- Four of these hold a small servo by its lugs, with the servo's back against a sheet bracket.
- Datum: the bracket's face.
- Lugs: underside 19 mm from the bracket, 2 mm thick, held by M2×6 screws from the far side.
- Bracket: 1.5 mm sheet, with M2×6 countersunk screws from behind.
- Hole pattern: 41.8 × 9 mm.
- Room: each hole's centre lies 3 mm from the end of the servo's case.
- Load: the servo's stall torque of 0.7 N m, which is about 8 N sideways on each.
- Dry room, with some vibration.
- Four a year.

A length of 19 mm fills the gap between bracket and lug, so the screws clamp the servo without bending its lugs. Brass C360 drills and taps cleanly at M2, and the part is turned from 4 mm rod. That diameter leaves 1 mm to the servo's case.

Both ends are tapped M2, 6 mm deep. The screws reach in by 4.5 mm from the bracket and 4 mm from the lug, so neither bottoms. A 1.6 mm hole runs right through.

As a cantilever it sees 8 N × 19 mm = 152 N mm. The tapped section has π(4⁴ − 2⁴) / (32 × 4) = 5.9 mm³, so the stress is 26 MPa, which brass takes easily.

The model, in CadQuery:

```python
"""Servo spacer."""

import cadquery as cq

SERVO_H = 25
LUG_DROP = 6
SPACER_D, SPACER_THREAD, SPACER_L = 4, 6, SERVO_H - LUG_DROP

spacer = (
    cq.Workplane("XY")
    .circle(SPACER_D / 2)
    .circle(0.8)
    .extrude(SPACER_L)
    .faces("<Z")
    .workplane()
    .hole(2, SPACER_THREAD)
    .faces(">Z")
    .workplane()
    .hole(2, SPACER_THREAD)
)

result = spacer
```
